This part is the frame of a small four-wheeled robot car: it carries 2 kg of electronics on M3 screws, over a flat area of at least 120 x 60 mm, and holds four gear motors. The axles lie 54 mm fore and aft of the car's centre and 40 mm above the floor, and the motors' mounting faces stand 35.5 mm to each side of the centre line, facing outward. From each shaft toward the car's middle, a motor has a 4 mm peg, 2 mm high, at 11 mm and two M3 screws at 20.5 mm, 17.5 mm apart vertically; its body is 22.5 mm high, a hook at 30.5 to 33.5 mm stands 1.6 mm out past the mounting face, and a turning wheel boss 10.2 mm across surrounds the shaft. Each wheel brings 6 N upward and 4.8 N sideways at the floor, 50.5 mm from the centre line. Eight 1.1 mm leads must reach the top, 20 mm of ground clearance must remain, and 20,000 are needed a year for indoor use.

The part needs a flat top and four upright motor faces in exact places. One sheet of 2 mm aluminium 5052-H32 gives both: a 135 x 75 mm deck with a flange bent down at each corner. At 20,000 a year a progressive die pays. The inside bend radius is 2 mm, one thickness.

Each flange is 41 mm long, stops 3 mm short of the motor's hook and ends 26.5 mm above the floor, with 3 mm of metal under the lower screw hole. Its holes are 12 mm for the turning boss, 4.5 for the peg and 3.4 for the screws.

Round holes and lengthwise slots, 3.6 mm wide, accept boards of different lengths, and a 13.5 mm hole passes the leads. Each corner slot stops short of the flange's ends and leaves webs of 4 and 7 mm. The wheel's forces bend them with 6 x 21.5 + 4.8 x 60.5 = 420 N mm, or 57 MPa, under a third of yield.

The part in CadQuery (millimetres):

```python
"""Plate."""

import cadquery as cq

WHEEL_D = 80
AXLE_Z = WHEEL_D / 2
WHEELBASE = 108
MOUNT_X = -20.5
MOUNT_PITCH = 17.5
PEG_X = -11
MOUNTS = [(MOUNT_X, side * MOUNT_PITCH / 2) for side in (1, -1)]
SHEET = 2
DECK_L, DECK_W, DECK_Z = 135, 75, 61.5
FLANGE_Y = DECK_W / 2 - SHEET  # inner face of the flanges
FLANGE_L, FLANGE_H, FLANGE_R = 41, 35, 7
BEND_R = 2  # inside; one thickness is the least that the alloy takes
DECK_HOLE = 3.6  # holes and slots pass M3 screws
CABLE_HOLE, CABLE_X = 13.5, 42
EDGE_Y, EDGE_SLOT_X = 29, 45.5  # a slot at each corner
EDGE_SLOT_L = 30
LONG_SLOT_Y, LONG_SLOT_L = 13.5, 38
MIDDLE_HOLES_X, EDGE_HOLE_X = (6.5, 25.5), -11.5
END_HOLES_X, END_HOLES_Y = (-54, -39.5), 22
BOSS_HOLE, PEG_HOLE, SCREW_HOLE = 12, 4.5, 3.4  # in each flange, for the hub's boss and the TT gear motor's face
CORNERS = [(sx, sy) for sx in (-1, 1) for sy in (-1, 1)]
DECK_HOLES = [(x, 0) for x in MIDDLE_HOLES_X] + [(x, END_HOLES_Y) for x in END_HOLES_X] + [(EDGE_HOLE_X, EDGE_Y)]
DECK_HOLES += [(x, -y) for x, y in DECK_HOLES if y]  # their twins on the near side
DECK_SLOTS = [(sx * EDGE_SLOT_X, sy * EDGE_Y, EDGE_SLOT_L) for sx, sy in CORNERS] + [(CABLE_X, sy * LONG_SLOT_Y, LONG_SLOT_L) for sy in (1, -1)]
FLANGE_HOLES = [(0, 0, BOSS_HOLE), (PEG_X, 0, PEG_HOLE), *[(x, y, SCREW_HOLE) for x, y in MOUNTS]]  # from the axle

outside, bend_y = FLANGE_Y + SHEET, FLANGE_Y - BEND_R
bend_z = DECK_Z - SHEET - BEND_R

# one flange, with its bend and the deck beside it
plate = (
    cq.Workplane("YZ", origin=(DECK_L / 2 - FLANGE_L, 0, 0))
    .moveTo(0, DECK_Z)
    .lineTo(bend_y, DECK_Z)
    .tangentArcPoint((outside, bend_z), relative=False)
    .lineTo(outside, DECK_Z - FLANGE_H)
    .lineTo(FLANGE_Y, DECK_Z - FLANGE_H)
    .lineTo(FLANGE_Y, bend_z)
    .tangentArcPoint((bend_y, DECK_Z - SHEET), relative=False)
    .lineTo(0, DECK_Z - SHEET)
    .close()
    .extrude(FLANGE_L)
    .edges("|Y and <Z")
    .fillet(FLANGE_R)
)

# the holes for its gear motor
axle = cq.Workplane("XZ", origin=(WHEELBASE / 2, 0, AXLE_Z))
for x, z, d in FLANGE_HOLES:
    plate = plate.cut(axle.center(x, z).circle(d / 2).extrude(-DECK_W))

# the rest of a quarter of the deck; the bend is lanced from its edge
middle = cq.Workplane("XY", origin=(0, 0, DECK_Z - SHEET)).box(
    DECK_L / 2 - FLANGE_L, DECK_W / 2, SHEET, centered=False
)
plate = plate.union(middle).mirror("YZ", union=True).mirror("XZ", union=True)

# holes and slots for the electronics
deck = cq.Workplane("XY", origin=(0, 0, DECK_Z))
plate = plate.cut(deck.pushPoints(DECK_HOLES).circle(DECK_HOLE / 2).extrude(-SHEET))
plate = plate.cut(deck.center(CABLE_X, 0).circle(CABLE_HOLE / 2).extrude(-SHEET))
for x, y, length in DECK_SLOTS:
    plate = plate.cut(deck.center(x, y).slot2D(length, DECK_HOLE).extrude(-SHEET))

result = plate
```
